In each wing of an unmanned sprayer a spar carries the elevon's hinges; its aft face lies 26 mm ahead of a hinge line that is swept 23 degrees and starts 320 mm outboard of the root, and the skins are about 75 mm apart at the root and 23 mm at the outer end. It crosses plywood ribs 0, 150, 300, 555, 810, 1,080 and 1,340 mm out, the first and third 6 mm thick and the others 4 mm; the last five end at it. It holds five hinges with 5 × 6 mm tongues at 0, 312, 624, 936 and 1,248 mm along the hinge line, and at 635 mm a 3 mm servo rib with an 8 mm high tab. The servo pulls with up to 160 N, liquid foam poured from the root must get behind the spar inboard of the elevon, and twenty are needed a year.

A flat web with many accurately placed slots suits a laser, so I cut it from 4 mm plywood, about 1.6 m long and tapered to fit between the skins.

The thin web is enough because the servo rib stands only 11 mm from the middle hinge. The 160 N pull and most of its reaction meet close together there, and bend the web little.

At each rib a slot open at the top reaches down to the wing's parting height. The first two ribs have the matching slot from below, so they and the spar lap and line each other up. The other five end in the spar's slots, with a notch from below that is open aft. They line the spar up only from ahead, so it is held against them until the glue has set. Mortises of 5.2 × 6.2 mm take the hinges' tongues and set their spacing without a jig, and one of 3.2 × 8.5 mm takes the servo rib.

In each of the two bays next to the root, a 20 mm hole lets the foam through.

The part in CadQuery (millimetres):

```python
"""Rear spar of the right wing, laid flat; turned over, it serves the left.

x runs outward from the innermost hinge, y up from the ground, z aft from the spar's front face.
"""

import math
import cadquery as cq

X, Z = cq.Vector(1, 0, 0), cq.Vector(0, 0, 1)
UPPER = 1
PARTING = 525  # height at which the body's upper and lower skins meet
ROOT_Y = 560
BOND = 0.1
PLAY = 0.2
WING = tuple((s, nose, tail, up, crest, 2, hollow, down, crest, 2, hollow) for s, nose, tail, crest, up, down, hollow in (
    (-240, 471, 1558, 860, 94, 64, 0.45),
    (0, 585, 1558, 920, 82, 55, 0.45),
    (140, 660, 1564, 972, 77, 52, 0.45),
    (280, 742, 1590, 1035, 71, 48, 0.45),
    (410, 823, 1644, 1100, 66, 44, 0.4),
    (745, 1078, 1786, 1310, 52, 35, 0.35),
    (1110, 1440, 1941, 1605, 34, 24, 0.3),
    (1450, 1832, 2086, 1920, 15, 12, 0.2),
    (1560, 1970, 2132, 2025, 9, 7.5, 0.2),
    (1630, 2085, 2162, 2112, 3.5, 3.5, 0.2),
))
DIHEDRAL = 6.1
PLY = 4
PLY_MID = 6
WING_RIB_Y = (ROOT_Y, 710, 860, 1115, 1370, 1640, 1900)
WING_RIB_T = (PLY_MID, PLY, PLY_MID, PLY, PLY, PLY, PLY)
POUR_HOLE = 20
HINGE_SWEEP = 23
SURFACE_CHORD = 124
ELEVON_X, ELEVON_S = 1478, 322  # inner end of the hinge line: x, station
ELEVON_HINGES = (0, 312, 624, 936, 1248)
ELEVON_HORN = 650  # along the hinge
SPAR_AHEAD = 26
HINGE_T = 5
HORN_T = 3
SERVO_RIB_T = 3
HINGE_TONGUE = 6
ARM_FACE = 16.5


def way_of(plane, way):
    return plane.toWorldCoords(way) - plane.origin


def swept(angle):
    return cq.Vector(math.sin(math.radians(angle)), math.cos(math.radians(angle)), 0)


WING_AT = cq.Plane(
    (0, ROOT_Y, PARTING),
    (1, 0, 0),
    (0, -math.sin(math.radians(DIHEDRAL)), math.cos(math.radians(DIHEDRAL))),
)


def hinge_plane(on, x, station, length, rise):
    """Z runs outward along a hinge line, X to the trailing edge, and Y to the wing's underside."""
    out = swept(HINGE_SWEEP)
    start = cq.Vector(x, station, rise[0])
    axis = (out * length + Z * (rise[1] - rise[0])).normalized()
    aft = cq.Vector(out.y, -out.x, 0) * SURFACE_CHORD - Z * (sum(rise) / 2)
    return cq.Plane(on.toWorldCoords(start), way_of(on, aft - axis * aft.dot(axis)), way_of(on, axis))


ELEVON_AT = hinge_plane(WING_AT, ELEVON_X, ELEVON_S, ELEVON_HINGES[-1], (4.2, 1.8))


def slopes(rows):
    rates = [[(v - u) / (b[0] - a[0]) for u, v in zip(a, b)] for a, b in zip(rows, rows[1:])]
    return [rates[0], *([2 * p * q / (p + q) if p * q > 0 else 0 for p, q in zip(a, b)] for a, b in zip(rates, rates[1:])), rates[-1]]


WING_SLOPES = slopes(WING)


def blend(s):
    """The wing's row at s, on curves that pass through the given rows and never overshoot them."""
    k = min(max(sum(row[0] < s for row in WING) - 1, 0), len(WING) - 2)
    h = WING[k + 1][0] - WING[k][0]
    t = (s - WING[k][0]) / h
    wa, wp, wb, wq = (1 + 2 * t) * (1 - t) ** 2, t * (1 - t) ** 2 * h, t * t * (3 - 2 * t), t * t * (t - 1) * h
    return [wa * a + wp * p + wb * b + wq * q for a, b, p, q in zip(WING[k], WING[k + 1], *WING_SLOPES[k:k + 2])][1:]


def height(face, x, s):
    """The inner face of a skin above its parting; 0 outside its outline."""
    row = blend(s)
    (nose, tail), (high, crest, full, hollow) = row[:2], row[2:6] if face == UPPER else row[6:]
    if not nose < x < tail:
        return 0.0
    if x > crest:
        t = (x - crest) / (tail - crest)
        return high * (1 - (1 + hollow) * t * t + hollow * t ** 3)
    draft, power = 0.002, 1 / min(full, 2)
    t = (crest - x) / (crest - nose)
    return high * ((1 - t ** max(full, 2) + draft) ** power - draft ** power) / ((1 + draft) ** power - draft ** power)


def level(face, x, s, offset):
    """The height of the face that lies offset outside the inner one."""
    h, step = height(face, x, s), 0.01
    return h + offset * math.hypot(1, (height(face, x + step, s) - h) / step, (height(face, x, s + step) - h) / step)


def upright(point, way, thickness):
    """The plane of an upright plate of the right wing; its aft face passes through the point."""
    run = cq.Vector(way.x, way.y, 0).normalized()
    aft = run.cross(Z)
    return cq.Plane(cq.Vector(point.x, point.y, 0) - aft * thickness, run, aft)


def wing_parting(y):
    return PARTING + (y - ROOT_Y) * math.tan(math.radians(DIHEDRAL))


HINGE_SEAT = cq.Plane(ELEVON_AT.origin, ELEVON_AT.zDir.cross(Z), ELEVON_AT.zDir)  # x is square to the spar that carries the hinges
REAR_SPAR = upright(HINGE_SEAT.toWorldCoords((-SPAR_AHEAD, 0, 0)), ELEVON_AT.zDir, PLY)
SERVO_RIB_W = ELEVON_HORN + HORN_T - ARM_FACE  # face on which the servo's lugs lie


def edge(u, up):
    """The y at which the spar's upper (1) or lower (-1) edge comes within a glue line of the skin."""
    along_v = WING_AT.toLocalCoords(WING_AT.origin + REAR_SPAR.yDir)
    found = []
    for w in (0, PLY):
        base = WING_AT.toLocalCoords(REAR_SPAR.toWorldCoords((u, 0, w)))
        v = -base.z / along_v.z
        for _ in range(4):
            p = base + along_v * v
            v = (up * max(level(up, p.x, p.y, -BOND), 0) - base.z) / along_v.z
        found.append(up * v)
    return up * min(found)


def outline(start, end):
    """The spar's lower and upper edges, as points from start to end."""
    count = max(20, round((end - start) / 9))
    ts = [k / count for k in range(count + 1)]
    us = [start + (end - start) * (0.25 * t + 0.75 * (1 - math.cos(math.pi * t)) / 2) for t in ts]
    return [[(u, edge(u, up)) for u in us] for up in (-1, 1)]


def meets(y, thickness):
    """The x between which a rib passes through the spar."""
    us = [
        (face - REAR_SPAR.toWorldCoords((0, 0, w)).y) / REAR_SPAR.xDir.y
        for w in (0, PLY)
        for face in (y, y + thickness)
    ]
    return min(us) - PLAY / 4, max(us) + PLAY / 4


def local(plane, *point):
    """A point of another plane, in the spar's x and y."""
    p = REAR_SPAR.toLocalCoords(plane.toWorldCoords(point))
    return p.x, p.y


def mortises(points, width, high):
    """Cutters for tongues and tabs, square to the hinge line."""
    run = REAR_SPAR.toLocalCoords(REAR_SPAR.origin + ELEVON_AT.zDir)
    angle = math.degrees(math.atan2(run.y, run.x))
    sketch = cq.Sketch().push(points).rect(width + PLAY, high, angle)
    return cq.Workplane("XY").placeSketch(sketch).extrude(PLY)


def make_rear_spar():
    slots = [meets(y, t) for y, t in zip(WING_RIB_Y, WING_RIB_T)]
    start = slots[0][0] + PLY * REAR_SPAR.xDir.x / REAR_SPAR.xDir.y + PLAY
    end = local(ELEVON_AT, 0, 0, ELEVON_HINGES[-1] + 11)[0]
    low, top = outline(start, end)
    spar = (
        cq.Workplane("XY")
        .spline(low)
        .lineTo(*top[-1])
        .spline(top[::-1])
        .close()
        .extrude(PLY)
    )

    # slots for the ribs, open at the top
    for (x0, x1), y in zip(slots, WING_RIB_Y):
        bottom = wing_parting(y) - PLAY / 2
        spar = spar.cut(
            cq.Workplane("XY", origin=(x0, bottom, 0)).box(x1 - x0, 800 - bottom, PLY, centered=False)
        )

    # pour holes in the two inner bays
    middles = [(a[1] + b[0]) / 2 for a, b in zip(slots[:2], slots[1:3])]
    pours = [(u, (edge(u, 1) + edge(u, -1)) / 2) for u in middles]
    spar = spar.cut(cq.Workplane("XY").pushPoints(pours).circle(POUR_HOLE / 2).extrude(PLY))

    # mortises for the hinges' tongues and the servo rib's tab
    x = -SPAR_AHEAD - PLY / 2
    tongues = [local(HINGE_SEAT, x, 0, w) for w in ELEVON_HINGES]
    tab = local(ELEVON_AT, x, 0, SERVO_RIB_W - SERVO_RIB_T / 2)
    return spar.cut(mortises(tongues, HINGE_T, HINGE_TONGUE + PLAY)).cut(mortises([tab], SERVO_RIB_T, 8.5))


result = make_rear_spar()
```
